A parts basket stands in an ultrasonic bath on two identical supports, one near each end. Design the support (6,000 a year). Datum: middle of the bath floor.

- Stand crosswise, 119 mm from the middle. Transducers under the floor reach out to 109 mm.
- Carry two hoops of 3 mm 304 wire at heights 71 and 113 mm. Their outer sides lie 49 mm either side of the centre line.
- Hold two silicone tubes as shoes, lying crosswise on the floor: 7 mm outside, 2.6 mm bore, 22 mm long, centred 33 mm either side.
- Hold two upright 304 hinge plates, inner faces 52 mm either side, from height 115 to 139 mm.
- Carry a folded handle of 3 mm wire, its axis 135 mm high.
- Basket and parts weigh 24 N and may rock onto two diagonal shoes.
- The lid is 140 mm up; the bath walls are 71 mm either side.
- Water with detergent, up to 80 °C.

Between the hoops at 49 mm and the hinge plates at 52 mm there is exactly room for a 3 mm wire. One upright can thus be welded to both without packing. I bend the whole support from 304 wire, which welds to its neighbours and stands hot detergent.

It is a flat frame, 104 mm wide outside, with every bend at 5 mm radius so that one bending tool serves. The top bar ties the uprights together. Its upper side lies at 133.5 mm, just where the folded handle's wire comes to rest.

The foot is left open by 40 mm in the middle. A 22 mm shoe fits into this gap and is pushed outward onto the wire's end, where its smaller bore grips.

Parts heaped in one corner can put most of the 24 N on one shoe, 17.5 mm from the upright. The wire's section modulus is 2.65 mm³, so even all of it gives 24 x 17.5 / 2.65 = 158 MPa, below the yield of 304 at about 200 MPa.

CAD program (CadQuery, mm):

```python
"""Basket leg, drawn flat: X runs crosswise and Y is up.

The origin is the middle of the foot's gap, on the wire's axis, 3.5 mm above the bath floor.
"""

import cadquery as cq

BASKET_W = 95
ROD_D = 3
ROD_R = 5
LEG_W = BASKET_W + 2 * ROD_D
LEG_GAP = 40
SHOE_D = 7
BAIL_Z = 135


def frame_path(span, height, gap, radius):
    return (
        cq.Workplane("XY")
        .moveTo(gap / 2, 0)
        .lineTo(span / 2 - radius, 0)
        .tangentArcPoint((radius, radius))
        .lineTo(span / 2, height - radius)
        .tangentArcPoint((-radius, radius))
        .lineTo(-span / 2 + radius, height)
        .tangentArcPoint((-radius, -radius))
        .lineTo(-span / 2, radius)
        .tangentArcPoint((radius, -radius))
        .lineTo(-gap / 2, 0)
    )


LEG = frame_path(LEG_W, BAIL_Z - ROD_D - SHOE_D / 2, LEG_GAP, ROD_R)

result = (
    cq.Workplane("YZ", origin=(LEG_GAP / 2, 0, 0))
    .circle(ROD_D / 2)
    .sweep(LEG)
)
```
